A 5.6 kg battery pack, 192 mm wide and 108 high, stands on the floor plate of a factory vehicle. Four dowels, at its front and rear, stop it from sliding along the vehicle; across the vehicle there is only a fifth, which keys the pack and has 2 mm of play all round in its recess. What's missing is the piece that holds the pack down and comes off quickly for a change. M5 threads in the plate lie 109.5 mm either side of the pack's middle. A 6 mm foam pad goes between this piece and the pack, and should end up squeezed by a third. The vehicle's deck closes 120 mm above the plate. Loads are the pack's weight and the jolts of floor joints and gentle stops. We fit 24 a year.

Because the dowels take the loads along the vehicle, a single band across the top will do. It is a 26 mm wide strip of 3 mm 5052 aluminium, laser-cut and bent to a hat with two feet.

Inside it is 194 mm wide, 1 mm free on each side of the pack, and 112 high. That leaves 4 mm for the 6 mm foam, the squeeze that's asked for, so the strap presses the pack down without the screws having to be set to a feel. Its top is 115 mm above the plate, 5 under the closed deck.

Across the vehicle the strap's legs stop the pack, after 1 mm and so before the keying dowel does. A jolt of 1 g puts 55 N on a leg. Taken at half the pack's height, 54 mm, and by one leg alone, that is 2,970 N mm, or about 97 MPa in the foot beside the screw's hole; 5052-H32 yields at about 160.

The feet end 115 mm from the middle. Beyond the bend each has 11 mm of flat, enough for an M5 cap head at 109.5. The holes are drilled after bending, so that the spread of four bends doesn't shift them. Two screws free the battery.

The part in CadQuery (millimetres):

```python
"""Battery strap."""

import cadquery as cq

CLEAR = {3: 3.4, 4: 4.5, 5: 5.5, 6: 6.6, 8: 9, 10: 11}
SHEET_T, SHEET_R = 3, 4  # trays and brackets
STRAP_W, STRAP_INSIDE, STRAP_H, STRAP_FOOT, STRAP_HOLE = 26, 97, 112, 115, 109.5  # the pad is squeezed by a third
STRAP_SCREWS = [(0, side * STRAP_HOLE) for side in (1, -1)]

t, r = SHEET_T, SHEET_R
strap = (
    cq.Workplane("YZ")
    # inner face, from the middle of the top down to the foot
    .moveTo(0, STRAP_H)
    .hLineTo(STRAP_INSIDE - r)
    .tangentArcPoint((r, -r))
    .vLineTo(r + t)
    .tangentArcPoint((r + t, -(r + t)))
    .hLineTo(STRAP_FOOT)
    # outer face, back up to the middle
    .vLineTo(t)
    .hLineTo(STRAP_INSIDE + t + r)
    .tangentArcPoint((-r, r))
    .vLineTo(STRAP_H - r)
    .tangentArcPoint((-(r + t), r + t))
    .hLineTo(0)
    .mirrorY()
    .extrude(STRAP_W / 2, both=True)
)
holes = cq.Workplane("XY").pushPoints(STRAP_SCREWS).circle(CLEAR[5] / 2).extrude(t)

result = strap.cut(holes)
```
